A mower's drive electronics are built up on the bench and slid into the rear bay as one unit. The datum is on the machine's middle, where the rear control panel's inner face meets the bay's floor; X is forward. The frame supports the unit along the rear edge and on a cross tube, with M5 threads at X 130, 120 and 300 mm to each side. The earth strap's lug goes under the screw 120 mm to the right. Corner posts leave 748 mm of width, and the strip that holds the panel's upper edge leaves 163 mm of height. It carries two motor drivers (holes 70 x 138) at X 55, 275 to each side; a control box (holes 44 x 130) at X 72 on the middle; four small units between them, each with two holes 80 apart in X about X 55, at 120 and 174 to the left and 130 and 182 to the right; and an 80 mm fan at each end, X 51, 106 up, blowing through the body's side. The panel's lower edge is screwed to it 37 mm up, with M5 screws on the middle and 340 mm to each side. The load is about 3 kg at 3 g, in damp air. Output is 300 a year.

The fans need upright ends, the panel needs a rear edge and the rest needs a floor, so one sheet with three bends does it all. I use 2 mm DC01, laser cut, folded and powder coated.

The tray is 738 mm wide, 5 mm clear of each post, and 139 mm deep, which reaches over the cross tube. The end walls are 157 mm high and take the whole fan, with a 76 mm air hole. The rear lip is 50 mm high and holds three nuts for the panel. The front stays open, so units and leads go in freely.

Drivers, small units and fans are screwed into self-clinching nuts, because nobody can hold a nut behind the sheet once it's in. The control box is screwed from below on the bench. Four 5.5 mm holes fix the tray to the cross tube from above. The one 120 mm to the right also takes the earth strap, so its top face is masked 16 mm round before coating and the lug meets bare steel. That joint is greased once the screw is tight, or the damp would rust it.

The part in build123d (millimetres):

```python
"""Electrics tray, drawn in the machine's coordinates: the brief's datum is at X -493, Y 0, Z 325, and Y points left."""

from math import cos, radians, sin, tan
from build123d import *

RIGHT, LEFT = -1, 1
SIDES = (RIGHT, LEFT)
UP = (Align.CENTER, Align.CENTER, Align.MIN)
CUT = Mode.SUBTRACT
CLEAR = {3: 3.4, 4: 4.5, 5: 5.5, 6: 6.6, 8: 9, 10: 11, 16: 17}  # ISO 273 clearance holes


def sind(a):
    return sin(radians(a))


def cosd(a):
    return cos(radians(a))


def tand(a):
    return tan(radians(a))


RAIL = 40
CAGE = 30
BELLY_Z = 285
RAIL_TOP = BELLY_Z + RAIL
REAR_X = -523
VENT = (-442, 431)
PANEL_X = REAR_X + CAGE
PANEL_SCREWS = [(y, z) for z in (362, 502) for y in (-340, 0, 340)]
TRAY_T, TRAY_FRONT, TRAY_HALF, TRAY_WALL, TRAY_LIP = 2, -354, 369, 157, 50
TRAY_Z, TRAY_X = RAIL_TOP + TRAY_T, -438
CLINCH = {4: (5.4, 7.9, 2), 5: (6.4, 8.7, 2), 6: (8.7, 11, 4)}
TRAY_SCREWS = [(-363, y) for y in (-300, -120, 120, 300)]
FAN_HOLES = 71.5
FAN_HOLE = 76
DRIVER_Y, DRIVER_HOLES = 275, (70, 138)
BOX_X = -421
BOX_SCREWS = (44, 130)
CONTACTOR_Y, FUSE_Y, MINUS_Y, RECEIVER_Y, UNIT_EARS = 120, -130, -182, 174, 40


def grid_of(x, y):
    return [(a * x / 2, b * y / 2) for a in SIDES for b in SIDES]


def holes(d, points, plane=Plane.XY, depth=2000):
    """Holes square to the plane, reaching depth to both sides of it."""
    with Locations(*(plane.location * Pos(p) for p in points)):
        Cylinder(d / 2, 2 * depth, mode=CUT)


def block(x, y, z, mode=Mode.ADD):
    with Locations((sum(x) / 2, sum(y) / 2, z[0])):
        Box(x[1] - x[0], y[1] - y[0], z[1] - z[0], align=UP, mode=mode)


def folded(line, t, r):
    """The section of a folded sheet whose right-hand face follows the line; r is the inside radius of its bends."""
    points = [Vector(p) for p in line]
    ways = [(b - a).normalized() for a, b in zip(points, points[1:])]
    lefts = [Vector(-w.Y, w.X) for w in ways]
    other = [p + (a + b) * (t / (1 + a.dot(b))) for p, a, b in zip(points, lefts[:1] + lefts, lefts + lefts[-1:])]
    section = Face(Wire.make_polygon(points + other[::-1]))
    for p, q, a, b in zip(points[1:], other[1:], ways, ways[1:]):
        for corner, radius in zip((p, q), (r + t, r) if a.cross(b).Z > 0 else (r, r + t)):
            section = section.fillet_2d(radius, [min(section.vertices(), key=lambda v: (Vector(v) - corner).length)])
    return section


def flange(a, b, z, t, r, leg, way=-1, angle=90):
    """Bends a flange up (1) or down (-1) from the edge a to b of a sheet that lies left of it, between z and z + t."""
    along = (Vector(b) - Vector(a)).normalized()
    out = Vector(along.Y, -along.X)
    plane = Plane((*a, z + t * (way < 0)), x_dir=out, z_dir=along * -way)
    root = (r + t) * tand(angle / 2)
    section = folded([(-t, 0), (root, 0), (root + leg * cosd(angle), leg * sind(angle))], t, r)
    add(Solid.extrude(plane * section, Vector(b) - Vector(a)))


FAN_SCREWS = [(VENT[0] + x, VENT[1] + z) for x, z in grid_of(FAN_HOLES, FAN_HOLES)]
DRIVER_SCREWS = [(TRAY_X + x, s * DRIVER_Y + y) for s in SIDES for x, y in grid_of(*DRIVER_HOLES)]
UNIT_SCREWS = [(TRAY_X + e * UNIT_EARS, y) for y in (CONTACTOR_Y, FUSE_Y, MINUS_Y, RECEIVER_Y) for e in SIDES]

rear, half = PANEL_X + 2 * TRAY_T, TRAY_HALF - 2 * TRAY_T
with BuildPart() as part:
    block((rear, TRAY_FRONT), (-half, half), (RAIL_TOP, TRAY_Z))
    flange((rear + 2, -half), (TRAY_FRONT, -half), RAIL_TOP, TRAY_T, TRAY_T, TRAY_WALL, 1)
    flange((TRAY_FRONT, half), (rear + 2, half), RAIL_TOP, TRAY_T, TRAY_T, TRAY_WALL, 1)
    flange((rear, half - 2), (rear, 2 - half), RAIL_TOP, TRAY_T, TRAY_T, TRAY_LIP, 1)
    holes(FAN_HOLE, [VENT], Plane.XZ)
    holes(CLINCH[4][0], FAN_SCREWS, Plane.XZ)
    holes(CLINCH[4][0], DRIVER_SCREWS + UNIT_SCREWS)
    holes(CLEAR[4], [(BOX_X + x, y) for x, y in grid_of(*BOX_SCREWS)])
    holes(CLEAR[5], TRAY_SCREWS)
    holes(CLINCH[5][0], PANEL_SCREWS[:3], Plane.YZ.offset(PANEL_X), 3)

result = part.part
```
